On a mould clamp, this arm holds the fixed end of a chain that straps the mould to round work below. Its datum is the centre of the outer face of a steel stub, 12 mm front to back and 25.5 mm high, to which it is joined for good. The mould's side stands 14.2 mm inward of the datum and begins 23 mm forward. The work, up to 114 mm across, is centred 65 mm inward, under the mould. A claw must hold the chain 37.8 mm outward, 59 mm forward and 79.8 mm down, facing the work at 45 degrees below level; its 12 mm foot is 9 mm from that point, on the outer, lower side. The chain is 12 mm wide and 9 mm high, is laid in from the front, and its tail passes outward through the arm. It pulls with 750 N. Build 1,000 a year.

A leg running straight down would leave 65 - 57 = 8 mm beside the largest pipe, too little for a 9 mm chain. So the leg is cranked 45 degrees outward. Bar, leg and foot are laser cut in one from 12 mm S355 and bent once, at 36 mm inside radius.

The chain pulls 86 mm from the bar's centre line, which makes 64 N m of twist. In the 25 mm high bar that is 69 MPa of shear; bending adds 750 x 53 / 600 = 66 MPa, together 137 MPa. A 16 mm radius leads the bar into the 20 mm wide leg.

The foot has a window, open at the front, so the chain goes in sideways without being threaded through. The window's floor clears the chain by 1 mm. A 12 mm rail behind it carries a 10 mm bridge, whose edge is the claw's seat.

CAD program (FreeCAD, mm):

```python
"""Left arm. The stub's outer face is centred at (-65, 30, 0); -x points outward, +y forward and +z up."""

import math

import FreeCAD as App
import Part
from FreeCAD import Vector

PLATE_Y = 36
CHAMFER = 1
ARM_T, ARM_BACK = 12, 4  # thick enough for the chain's full pull, with a land for the weld behind the stub
ARM_H, ARM_X, ARM_CORNER_R = 25, 71, 16  # the chain twists the bar, and the wide inside corner leads this into the leg without a notch
ARM_R = 3 * ARM_T  # the tightest crank that this plate bears
LEG_W = 20
LEG_Y = 89
LEG_DROP = 48
FOOT_START = 18
LEFT_ANGLE, LEFT_L, WINDOW_L, WINDOW_Y, RAIL_W, BRIDGE_W, BRIDGE_R = 45, 45, 14, 7, 12, 10, 2
CLAW_RISE = 9
ARM_L = LEG_Y - PLATE_Y + ARM_T + ARM_BACK
LEFT_FOOT = App.Placement(Vector(-ARM_X, LEG_Y, -LEG_DROP), App.Rotation(Vector(0, 1, 0), 90 + LEFT_ANGLE))


def nearest_edge(shape, point):
    """The edge whose middle lies nearest to the point."""
    return min(shape.Edges, key=lambda e: e.CenterOfMass.distanceToPoint(point))


def bent_leg(x, bent):
    """A strip that is bent along its middle line."""
    half = ARM_T / 2
    angle = math.radians(LEFT_ANGLE)
    miter = half * math.tan(angle / 2)
    dx, dz = half * math.cos(angle), half * math.sin(angle)
    inside, outside = (x - half, -LEG_DROP + miter), (x + half, -LEG_DROP - miter)
    points = [
        (x - half, ARM_H / 2), inside, (bent.x - dx, bent.z + dz),
        (bent.x + dx, bent.z - dz), outside, (x + half, ARM_H / 2),
    ]
    outline = Part.makePolygon([Vector(px, LEG_Y - LEG_W / 2, pz) for px, pz in points + points[:1]])
    leg = Part.Face(outline).extrude(Vector(0, LEG_W, 0))
    leg = leg.makeFillet(ARM_R, [nearest_edge(leg, Vector(inside[0], LEG_Y, inside[1]))])
    return leg.makeFillet(ARM_R + ARM_T, [nearest_edge(leg, Vector(outside[0], LEG_Y, outside[1]))])


def left_foot():
    """The chain is slipped into its window from +y, and lies over the bridge that carries the claw."""
    half, step, top, back = LEG_W / 2, LEFT_L - WINDOW_L, LEFT_L + CLAW_RISE, -WINDOW_Y - RAIL_W
    points = [
        (FOOT_START, half), (FOOT_START, -half), (step - half, back), (top + BRIDGE_W, back), (top + BRIDGE_W, half),
        (top, half), (top, -WINDOW_Y), (step, -WINDOW_Y), (FOOT_START, half),
    ]
    outline = Part.makePolygon([Vector(px, py, -ARM_T / 2) for px, py in points])
    foot = Part.Face(outline).extrude(Vector(0, 0, ARM_T))
    rounded = [
        e for e in foot.Edges
        if e.BoundBox.ZLength > ARM_T / 2 and e.CenterOfMass.x > FOOT_START + CHAMFER
    ]
    return foot.makeFillet(BRIDGE_R, rounded)


x = -ARM_X
bent = LEFT_FOOT.multVec(Vector(FOOT_START, 0, 0))

bar = Part.makeBox(ARM_T, ARM_L, ARM_H, Vector(x - ARM_T / 2, LEG_Y - ARM_L, -ARM_H / 2))
foot = left_foot()
foot.Placement = LEFT_FOOT

arm = bent_leg(x, bent).fuse(bar).removeSplitter()
arm = arm.makeFillet(ARM_CORNER_R, [nearest_edge(arm, Vector(x, LEG_Y - LEG_W / 2, -ARM_H / 2))])

result = arm.fuse(foot).removeSplitter()
Part.show(result)
```
